- Links a plain motor shaft to a floating cam, through a sliding disc, in a greased gearhead. No grease may pass to the motor.
- Datum: front end, z = 0, z toward the motor.
- On the front: a retainer sinks 0.9 over the end, held by an M3 screw. Then come the cam, bore 8 and 9.5 long, and the disc, bore 8, with a 1.5 web. Both need 0.2 free all round and 0.2 end play.
- The disc's rear groove is horizontal, 10 wide and 1.8 deep; play 0.010 to 0.020 after pairing.
- Bearing: 12 x 24 x 6, from z = 16, held both ways, with a shim behind it, nominally 0.5, to take up the end play.
- Motor shaft: Ø6.35, reaching forward to z = 24.4.
- Clamp collar: bore 9, from z = 31 to 39, with a 3 mm pin pointing 1 mm inward at its middle, on top.
- 0.43 N m peak at 7,300 rpm; 500 a year.

One piece of 42CrMo4 does the job, turned and reamed from heat-treated bar; the bearing's seat is ground.

- The nose is 7.6 across and 12.1 long: 0.9 + 9.5 + 1.5 plus 0.2 of end play. It is held to ±0.03.
- Behind it, a 15 mm body carries a tongue 9.985 wide and 2 high, and its rear face stops the bearing.
- The bearing's seat is 12.01 for a light press, with a circlip groove behind it.
- The motor's bore is 6.37 and 22 deep. It stops short of the front thread, so solid metal between them keeps the grease in.
- The hub narrows to 8.98 under the collar. A 1 mm slit right across, 13 long, makes two halves that close on the motor's shaft.
- A 3.2 mm hole in the top takes the pin, which keeps the slack collar in place.

CAD program (build123d, mm):

```python
"""Input shaft."""

from collections import namedtuple
from math import radians, tan
from build123d import *

Bearing = namedtuple("Bearing", "bore outside width inner_land outer_land edge")
Circlip = namedtuple("Circlip", "groove_d thickness width lug")
EDGE = 0.3
SEAT_R = 0.25  # turned inside corners, behind the bearing's seat and where the hub narrows
SLIP = 0.02  # clearance of an H7/g6 pilot, off the inner piece
PRESS = 0.01  # interference of a k5 bearing seat, and of a dowel
UNDERCUT_W, UNDERCUT = 1, 0.4  # run-out for the grinding wheel at a shoulder: width, and what it takes off the diameter
DRILL_POINT = 140
THREADS = {3: (0.5, 2.5), 4: (0.7, 3.3), 5: (0.8, 4.2), 8: (1.25, 6.8)}  # size: pitch, tap drill
PIN_SLIP_D = 3.2
FLANGE_T = 8.5
BARREL_L = 38
FRONT_BAND_L = 15
HOUSING_L = BARREL_L + FRONT_BAND_L
CHAMBER_DEPTH = 7.5
CLIP_LAND = 1.8
MOTOR_SHAFT_D = 6.35
MOTOR_SHAFT_BORE = MOTOR_SHAFT_D + SLIP  # F7
INPUT_BEARING = Bearing(12, 24, 6, 15.8, 20.5, 0.3)  # 6901-2RS; it takes the wave generator's thrust and shuts the grease in
INPUT_CLIP = Circlip(11.5, 1, 1.8, 3.3)  # DIN 471 12 x 1
BORE_CLIP = Circlip(25.2, 1.2, 2.6, 4.4)  # DIN 472 24 x 1.2
CLIP_PLAY = 0.1
SHIM_T = 0.5
RING_W = 6.5
RING_IN_HOUSING = 4.5
CAM_BORE = 8
CAM_LIP_T = 1
FLEX_BEARING_W = 6.5
CAM_W = FLEX_BEARING_W + CAM_LIP_T
CAM_SCREW = 3
CAM_TAP_DEPTH = 6
OLDHAM_D = 15
OLDHAM_WEB = 1.5
OLDHAM_GROOVE_W = 10
OLDHAM_PLAY = 0.015  # cam, disc and input shaft are gauged and paired to this +-0.005 at each tongue; it is the gearhead's only backlash
TONGUE_W, TONGUE_H = OLDHAM_GROOVE_W - OLDHAM_PLAY, 2
CAM_FLOAT = 0.2  # cam and disc are free by this all round the shaft's nose
NOSE_D = CAM_BORE - 2 * CAM_FLOAT
RETAINER_PILOT_L = 0.9
CAM_END_PLAY = 0.2  # of cam and disc, between the retainer and the shaft's tongue; they stand midway
NOSE_L = RETAINER_PILOT_L + CAM_END_PLAY + CAM_W + TONGUE_H + OLDHAM_WEB
INPUT_SEAT_L, INPUT_NECK_D, INPUT_L = 9, 10.5, 39
SPLIT_HUB_D, MOTOR_BORE_L, SLIT_W, SLIT_L = 9, 22, 1, 13
COLLAR_W = 8
AT_SEAM = FLANGE_T + HOUSING_L
AT_RING = AT_SEAM - RING_IN_HOUSING
AT_CAM = AT_RING + (RING_W - FLEX_BEARING_W) / 2  # the balls run under the middle of the ring
AT_RETAINER = AT_CAM - CAM_END_PLAY / 2
AT_INPUT_SHAFT = AT_RETAINER - RETAINER_PILOT_L
AT_INPUT_BEARING = AT_SEAM + CHAMBER_DEPTH + CLIP_LAND + BORE_CLIP.thickness
INPUT_SHOULDER = AT_INPUT_BEARING - AT_INPUT_SHAFT  # from the input shaft's nose
INPUT_GROOVE = INPUT_SHOULDER + INPUT_BEARING.width + SHIM_T - CLIP_PLAY


def half_section(*corners):
    """Half of a turned section. A corner is (diameter, z), or (diameter, z, chamfer or fillet, size)."""
    with BuildSketch(Plane.XZ) as section:
        with BuildLine():
            Polyline([(d / 2, z) for d, z, *_ in corners], close=True)
        make_face()
        for d, z, finish, size in sorted((corner for corner in corners if len(corner) == 4), key=lambda corner: corner[3]):
            finish(section.vertices().sort_by_distance((d / 2, z))[0], size)
    return section.sketch


def point_length(d):
    return d / 2 / tan(radians(DRILL_POINT / 2))


def drilled(d, depth):
    """A blind hole down from z = 0, with its lead-in and the drill's point."""
    with BuildPart() as hole:
        revolve(half_section((0, 0), (d + 2 * EDGE, 0), (d, -EDGE), (d, -depth), (0, -depth - point_length(d))), Axis.Z)
    return hole.part


def tap_drill_depth(size, depth):
    return depth + 2 * THREADS[size][0]


def tapped(size, depth):
    """A blind thread down from z = 0, and the tap drill's hole beyond it."""
    core, floor = THREADS[size][1], tap_drill_depth(size, depth)
    with BuildPart() as hole:
        revolve(half_section((0, 0), (size, 0), (size, -depth), (core, -depth), (core, -floor), (0, -floor - point_length(core))), Axis.Z)
    return hole.part


def groove(d, z, width, depth=1):
    """The section of a groove round a shaft, with its floor at diameter d."""
    return half_section((d, z), (d + 2 * depth, z), (d + 2 * depth, z + width), (d, z + width))


def flats(z, angle):
    """What is milled off both sides of an Oldham hub, to leave a tongue that runs at this angle."""
    with BuildSketch(Plane.XY.offset(z)) as sketch:
        Rectangle(OLDHAM_D + 1, OLDHAM_D + 1)
        Rectangle(2 * OLDHAM_D, TONGUE_W, rotation=angle, mode=Mode.SUBTRACT)
    return sketch.sketch


def input_shaft_section(grinding_stock=0):
    seat, hub = INPUT_BEARING.bore + PRESS + grinding_stock, SPLIT_HUB_D - SLIP
    seat_end, collar, lead_in = INPUT_SHOULDER + INPUT_SEAT_L, INPUT_L - COLLAR_W, EDGE + grinding_stock / 2
    return half_section(
        (0, 0), (NOSE_D, 0, chamfer, EDGE), (NOSE_D, NOSE_L), (OLDHAM_D, NOSE_L, chamfer, EDGE), (OLDHAM_D, INPUT_SHOULDER),
        (seat, INPUT_SHOULDER), (seat, seat_end, chamfer, lead_in), (INPUT_NECK_D, seat_end, fillet, SEAT_R),
        (INPUT_NECK_D, collar), (hub, collar, fillet, SEAT_R), (hub, INPUT_L, chamfer, EDGE), (0, INPUT_L))


with BuildPart() as shaft:
    revolve(input_shaft_section(), Axis.Z)
    revolve(groove(INPUT_CLIP.groove_d, INPUT_GROOVE, INPUT_CLIP.thickness + CLIP_PLAY), Axis.Z, mode=Mode.SUBTRACT)
    revolve(groove(INPUT_BEARING.bore - UNDERCUT, INPUT_SHOULDER, UNDERCUT_W), Axis.Z, mode=Mode.SUBTRACT)
    revolve(groove(NOSE_D - UNDERCUT, NOSE_L - UNDERCUT_W, UNDERCUT_W), Axis.Z, mode=Mode.SUBTRACT)
    with Locations((0, 0, INPUT_L)):
        add(drilled(MOTOR_SHAFT_BORE, MOTOR_BORE_L), mode=Mode.SUBTRACT)
        Box(OLDHAM_D, SLIT_W, 2 * SLIT_L, mode=Mode.SUBTRACT)
    with Locations(Rot(180, 0, 0)):
        add(tapped(CAM_SCREW, CAM_TAP_DEPTH), mode=Mode.SUBTRACT)
    with Locations(Location((0, SPLIT_HUB_D / 2, INPUT_L - COLLAR_W / 2), (-90, 0, 0))):
        Hole(PIN_SLIP_D / 2, SPLIT_HUB_D / 2)
    extrude(flats(NOSE_L, 0), TONGUE_H, mode=Mode.SUBTRACT)

result = shaft.part
```
